This ring turns by hand on a pool robot's water outlet and carries the flap that aims the jet.

Datum: jet axis, z outward from the ring's back, y up.
- Fixed tube inside: 57.2 outside, ending at z 16.75. A 57 x 2 O-ring on it must hold the setting.
- Fixed plate behind: face at z -0.25, 2.5 thick. Its two arc slots, 6.3 wide at radius 33.4, run 40° each way from the x axis and set the limits.
- Surrounding well: 78 across at its floor, wider outward. Ticks above it show the setting.
- Flap, shut: a disc of radius 31 cut off at y -26, its rim's back at z 19.5; inside radius 23.8 it reaches back to z 17.2. It hinges on a 2 mm grooved pin (ISO 8742, ridged in its middle third) at y -28.5, z 25.7, with 7 between its knuckles. Open, its heels land at z 23.
- Jet: 50 bore, 2.6 N.
- Wet fingers, sun, chlorine.
- 120,000 a year.

Fingers, jet and sun all meet here, so I mould the ring in ASA. It is 74 mm across, which leaves 2 mm to the well, and 18 flutes give wet fingers a hold. They are cut after the two screw bosses, which would otherwise fill much of two flutes again, up to z 21.

The bore runs on the tube with about 0.25 mm of play at its mouth. Behind it a groove leaves 1.78 mm for the 2 mm O-ring. That 11% squeeze gives friction without making the ring stiff. The body is hollow from the back, which keeps its walls at 2 to 3 mm, at 1.2 round the O-ring, under the flutes and at the edge of the flap's recess, and at 1.1 round the ends of the boss holes. A plain hollow up to z 18.5 would leave the front rim 4.5 mm thick, and the boss roots and the strip under the hinge 6, so they would sink. The hollow therefore runs on to z 20.5 between radius 33 and 34, which leaves 2.5 mm under the front face, and the bosses run up with it. Their holes are 23 mm deep, where 11 would do for the screws, and leave 3 mm under the front face. The core pins for them are slim, so the melt must reach both sides of each pin evenly. The front face has a pocket 3 mm deep on each side of the lug, from y -28.5 out to radius 31.3. The heels reach past these pockets and land on the rim outside. Only the lug's foot stays thick, and the wall between each boss hole and the tube is up to 3.7 mm; a dent does no harm in either place.

Two 5.8 mm bosses pass through the arc slots and end 0.25 mm behind the plate. A screw and washer on each keeps the ring on and still lets it turn, and the slots' ends stop it.

The front is recessed for the flap, with 0.3 mm round it. A lug 6.4 mm wide stands between the knuckles and grips the pin. The face at z 23 stops the heels. A 1.4 mm rib on top points at the ticks.

The part in CadQuery (millimetres):

```python
"""Nozzle ring. z runs outward along the jet from the ring's back; the hinge is at -y."""

import math
import cadquery as cq

WALL = 2.5
DRAFT = 1  # degrees
LEAST_DRAFT = 0.6  # on the bosses, in their holes and on the rib that points at the ticks
GAP = 0.3  # round the flap
SMALL = 2.9  # thread-forming screws
PILOT = {SMALL: 2.3}
TUBE_R = 28.6
RING_R, RING_L, RING_BORE, RING_FLUTES, RING_SCREW_R, RING_BOSS = 37, 23, 25, 18, 33.4, 5.8
FLAP_R = 31
FLAP_SEAT = 19.5
FLAP_CHORD = 26
HINGE_DROP = 28.5
HINGE_OUT = 25.7
FLAP_PIN = (2, 24)
HINGE_LUG = 6.4
RING_GLAND, RING_INDEX = 1.78, (1.4, 16)  # the greased 2 mm O-ring is squeezed by 11%; the rib that points at the ticks


def slope(degrees):
    return math.tan(math.radians(degrees))


def block(origin, w, l, h, draft=DRAFT):
    """A drafted block that stands on a level plane, or hangs under it if h is negative."""
    less = abs(h) * slope(draft)
    return (
        cq.Workplane("XY", origin=origin)
        .rect(w, l)
        .workplane(offset=h)
        .rect(w - 2 * less, l - 2 * less)
        .loft(ruled=True)
    )


def pilot(mouth, screw, depth):
    """The cored hole of a thread-forming screw, with its lead-in."""
    r = PILOT[screw] / 2 + 0.05
    return (
        cq.Workplane("XZ", origin=mouth)
        .polyline([(0, 0), (r + 0.35, 0), (r, 0.4), (r - depth * slope(LEAST_DRAFT), depth), (0, depth)])
        .close()
        .revolve(360, (0, 0, 0), (0, 1, 0))
    )


def around(shape, count):
    turned = [shape.val().rotate(cq.Vector(0, 0, 0), cq.Vector(0, 0, 1), k * 360 / count) for k in range(count)]
    return cq.Workplane("XY").newObject(turned)


def flap_outline(grow, z):
    r, chord = FLAP_R + grow, FLAP_CHORD + grow
    half = math.sqrt(r * r - chord * chord)
    return (
        cq.Workplane("XY", origin=(0, 0, z))
        .moveTo(half, -chord)
        .threePointArc((0, r), (-half, -chord))
        .close()
        .val()
    )


back, sleeve = FLAP_SEAT - WALL, TUBE_R + 0.25

# the hollow's narrow end keeps the front rim from sinking
nozzle = (
    cq.Workplane("XZ")
    .polyline([
        (RING_R - 2.2, 0), (RING_R, 0), (RING_R - 0.6, RING_L - 2), (RING_R - 2.2, RING_L),
        (RING_BORE, RING_L), (RING_BORE, back), (sleeve - 0.15, back), (sleeve, 2.8),
        (TUBE_R + RING_GLAND, 2.8), (TUBE_R + RING_GLAND, 0.4), (TUBE_R + 2.1, 0), (TUBE_R + 3, 0),
        (TUBE_R + 3.3, back + 1.5), (RING_R - 4.1, back + 1.5), (RING_R - 4, back + 3.5),
        (RING_R - 3, back + 3.5), (RING_R - 2.7, back + 1.5),
    ])
    .close()
    .revolve(360, (0, 0, 0), (0, 1, 0))
)

# the flap's recess and the flutes cut into these
boss_l = back + 7
boss = cq.Workplane(
    obj=cq.Solid.makeCone(
        RING_BOSS / 2,
        RING_BOSS / 2 + boss_l * slope(LEAST_DRAFT),
        boss_l,
        cq.Vector(RING_SCREW_R, 0, -WALL - 0.5),
        cq.Vector(0, 0, 1),
    )
).intersect(cq.Workplane("XY", origin=(0, 0, -WALL - 1)).circle(RING_R - 0.65).extrude(RING_L + 2))
nozzle = nozzle.union(around(boss, 2))

recess = cq.Solid.makeLoft([flap_outline(GAP, FLAP_SEAT), flap_outline(GAP + 0.1, RING_L)], True)
nozzle = nozzle.cut(cq.Workplane(obj=recess))

flute = (
    cq.Workplane("XY", origin=(RING_R + 0.4, 0, 3))
    .rect(2, 2.4)
    .workplane(offset=RING_L - 3)
    .center(-0.6, 0)
    .rect(3, 3.2)
    .loft(ruled=True)
)
nozzle = nozzle.cut(around(flute, RING_FLUTES))

# thin the strip under the hinge; the flap's heels land outside them
flap_room = cq.Workplane(
    obj=cq.Solid.makeCone(
        FLAP_R + GAP,
        FLAP_R + GAP - 4 * slope(DRAFT),
        4,
        cq.Vector(0, 0, RING_L),
        cq.Vector(0, 0, -1),
    )
)
for way in (-1, 1):
    pocket = block((way * (HINGE_LUG / 2 + 4.5), -HINGE_DROP - 3, RING_L), 8.4, 6, -3)
    nozzle = nozzle.cut(pocket.intersect(flap_room))

nozzle = nozzle.union(block((0, RING_R - 0.5, 0), RING_INDEX[0], 2, RING_INDEX[1], draft=LEAST_DRAFT))

# deeper than the screws need, so that the bosses' roots don't sink
nozzle = nozzle.cut(around(pilot((RING_SCREW_R, 0, -WALL - 0.5), SMALL, RING_L), 2))

eye = (
    cq.Workplane("YZ")
    .moveTo(-HINGE_DROP - 2.9, RING_L - 1)
    .lineTo(-HINGE_DROP - 2.7, HINGE_OUT)
    .threePointArc((-HINGE_DROP - 0.3, HINGE_OUT + 2.4), (2.1 - HINGE_DROP, HINGE_OUT))
    .lineTo(2.1 - HINGE_DROP, RING_L - 1)
    .close()
    .extrude(HINGE_LUG / 2, both=True)
)
pin = (
    cq.Workplane("YZ")
    .moveTo(-HINGE_DROP, HINGE_OUT)
    .circle(FLAP_PIN[0] / 2)
    .extrude(HINGE_LUG / 2, both=True)
)
nozzle = nozzle.union(eye).cut(pin)

result = nozzle
```
